- Shields a satellite antenna from rain and knocks without weakening its signal at about 1.6 GHz.
- Heights are from the top of the post that carries the antenna, on its axis.
- The antenna is 25 mm across up to 37.5 mm height. Its 28 mm foot ends at 7.5 mm.
- The base below is a bowl with three small pads at 9 mm height, 19.2 to 20.4 mm from the axis. Between them its ledge is 0.8 mm lower.
- The bowl's rim surrounds the pads up to 12 mm height, with an inner radius of 20.4 mm at the ledge and 20.5 mm at the top.
- The joint is closed for life.
- Outdoors at an arm tip, with sun, spray and -20 to 50 °C; 20,000 a year.

At 1.6 GHz the wavelength in air is about 190 mm, so a plastic wall of 1.5 mm hardly disturbs the signal. Polycarbonate at that thickness also takes knocks in the cold. The cap is injection-moulded in a two-plate tool, with sides that taper toward the top for release.

The lower end is a spigot of 20.35 mm radius that drops inside the bowl's rim and is bonded there. It narrows slightly upward while the rim widens, so the glue gap grows from about 0.07 mm to 0.2 mm and holds a bead. Above the rim the wall steps in to 19.2 mm.

The mould is gated at the spigot's end. The scar is hidden there. The round cap fits at any angle, so it must be glued in with the scar between two pads, where it has 0.8 mm of free space and can't tilt the cap.

The roof's inside is at 40.5 mm, 3 mm over the antenna, and the sides stay at least 4 mm from it. The top edge is rounded by 3 mm.

CAD program (CadQuery, mm):

```python
"""Radome."""

import cadquery as cq

COVER_T = 1.5
REAR_POST_TOP = 31
RADOME_TOP = 73
RADOME_SEAT = 9

top = RADOME_TOP - REAR_POST_TOP
radome = (
    cq.Workplane("XZ")
    .polyline([
        (18.9, RADOME_SEAT), (20.35, RADOME_SEAT), (20.25, 13), (19.2, 15),
        (18.4, top), (0, top), (0, top - COVER_T), (17, top - COVER_T),
        (17.7, 14.6), (18.8, 12.6),
    ])
    .close()
    .revolve(360, (0, 0, 0), (0, 1, 0))
)
radome = radome.faces(">Z").edges().fillet(3)
radome = radome.edges(cq.selectors.NearestToPointSelector((0, 0, top - COVER_T))).fillet(1.5)

result = radome
```
